A hall table's top is made of three boards side by side. This request is for the middle one. Positions are from the centre of the top.

- The outer boards are 1,400 mm long and 30 mm thick. Their inner edges lie 70 mm to the front and rear, and all three boards finish flush.
- Each outer board has peg holes in its inner edge, 8.1 mm across and 16 deep, at mid-thickness, at 0 and 560 mm left and right.
- Supports below carry 4 mm screws on the centre line, 310 and 648 mm to each side. The screws reach 21 mm above the underside.
- The board's share of the load is 370 N, spread along it.
- Room humidity varies from 35 to 60%, and the top must stay free to widen.
- Wood grain must show. 400 are needed a year.

Solid spruce gives real grain at a low price. The grain runs along the 1,400 mm, so nearly all movement is across the 140 mm width. The widest gap between screw lines is 620 mm; 370 N over the full length gives about 13 Nm there and 0.6 MPa in a 140 x 30 mm section.

The board is sawn to length and bored in a jig. Three 8.1 mm holes in each long edge match the outer boards and keep the faces level during gluing. The four screw pilots, 2.6 mm across, lie on the centre line, so the top is held in the middle and widens equally to front and rear. They are 23 mm deep: the screws don't bottom, and 7 mm of wood is left above. Only the end edges are rounded, by 2 mm, because the long edges must close tightly against their neighbours.

The part in CadQuery (millimetres):

```python
"""Top middle board."""

import cadquery as cq

WIDTH = 1400
DEPTH = 420
TOP_T = 30
OVERHANG = 12
EASE = 2
BOARD_W = DEPTH / 3  # the top is three joined boards
BOARD_DOWEL_X = (-560, 0, 560)
LEG_T = 15
LEG_X = WIDTH / 2 - OVERHANG
DOWEL_L = 30
DOWEL_HOLE = 8.1
PILOT = {3: 2, 3.5: 2.3, 4: 2.6}  # by wood screw size
CASE_X = LEG_X - LEG_T
STILE_W = 40
STILE_X = 318
END_T = 12
DIVIDER_T = 15
END_X = CASE_X - END_T  # inner face of an end panel
BAY_X = STILE_X + STILE_W / 2  # stile and divider lie flush on the drawer's side
CLEAT_W = 26
CLEAT_WALL_X = (BAY_X - DIVIDER_T, END_X)
CLEAT_X = [s * (x - CLEAT_W / 2) for s in (-1, 1) for x in CLEAT_WALL_X]


board = (
    cq.Workplane("XY")
    .box(WIDTH, BOARD_W, TOP_T, centered=(True, True, False))
    .edges("|Y")
    .fillet(EASE)
)

for s in (-1, 1):
    dowel_holes = (
        cq.Workplane("XZ", origin=(0, s * BOARD_W / 2, TOP_T / 2))
        .pushPoints([(x, 0) for x in BOARD_DOWEL_X])
        .circle(DOWEL_HOLE / 2)
        .extrude(s * (DOWEL_L / 2 + 1))
    )
    board = board.cut(dowel_holes)

pilot_holes = (
    cq.Workplane("XY")
    .pushPoints([(x, 0) for x in CLEAT_X])
    .circle(PILOT[4] / 2)
    .extrude(23)
)
board = board.cut(pilot_holes)

result = board
```
